Between the copper coils and the steel of a motor's stator, something must insulate each slot, on a 220 V drive whose pulses reach about 310 V and at up to 130 °C, at the lowest cost; the need is 48,000 a year. A slot lies between two 16 mm wide teeth 30° apart, runs from 52.5 to 71 mm out from the shaft's axis along each tooth's centreline, has corners of R0.5 and a 3.6 mm mouth between tips whose undersides are 4.2 mm wide, and is 35 mm long. A wedge later closes the mouth from inside, lapping 3.6 mm over each tip, and the wire must stay at least 2.5 mm from bare steel at the slot's ends.

Polyester film is cheap and just reaches 130 °C, so I take it at 0.25 mm, which costs the copper little room. A strip about 66 mm wide is cut by laser and folded hot over a form to the slot's section.

It is 40 mm long, so 2.5 mm stands out at each end of the stack and keeps the wire that far from the steel's edge. The outer fold radius is 0.5 mm, like the slot's corners, so the film lies against the steel.

Both edges turn in under the tooth tips as lips of 4.2 mm, right up to the mouth. The wedge presses on those lips, and any path from wire to bare steel at the mouth has to run 3.6 mm between wedge and film.

CAD program (CadQuery, mm):

```python
"""Slot liner."""

import math
import cadquery as cq

TEETH = 12
SHEET_T, SHEETS = 0.35, 100
CORE_L = SHEETS * SHEET_T
TOOTH_W = 16
TIP_R = 52.5
YOKE_R = 71
SLOT_R = 0.5
LINER_T, LINER_OUT, LINER_LIP = 0.25, 2.5, 4.2  # with the wedge, the wire is 2.5 or more from bare steel, through air or along a surface
LINER_L = CORE_L + 2 * LINER_OUT

HALF_PITCH = 180 / TEETH


def beside_slot(across, along, side):
    """A point of the tooth on that side of a slot, in the frame in which the slot lies on +y."""
    turn = math.radians(HALF_PITCH)
    return (side * (along * math.sin(turn) - across * math.cos(turn)), along * math.cos(turn) + across * math.sin(turn))


def slot_wall(inset, lip):
    """Corners of a slot, inset from the steel, from under one tooth's tip round to the other's."""
    flank = [(TOOTH_W / 2 + lip, TIP_R + inset), (TOOTH_W / 2 + inset, TIP_R + inset), (TOOTH_W / 2 + inset, YOKE_R - inset)]
    right, left = ([beside_slot(*p, side) for p in flank] for side in (1, -1))
    return [*right, (0, (YOKE_R - inset) / math.cos(math.radians(HALF_PITCH))), *left[::-1]]


def upright_at(corners):
    """A test for the upright edges that stand on these corners."""
    return lambda e: any(math.dist((e.Center().x, e.Center().y), c) < 1e-4 for c in corners)


steel, wire = slot_wall(0, LINER_LIP), slot_wall(LINER_T, LINER_LIP)
liner = (
    cq.Workplane("XY")
    .polyline([*steel, *wire[::-1]])
    .close()
    .extrude(LINER_L)
    .edges("|Z")
    .filter(upright_at(wire[1:-1]))
    .fillet(SLOT_R - LINER_T)
    .edges("|Z")
    .filter(upright_at(steel[1:-1]))
    .fillet(SLOT_R)
)

result = liner
```
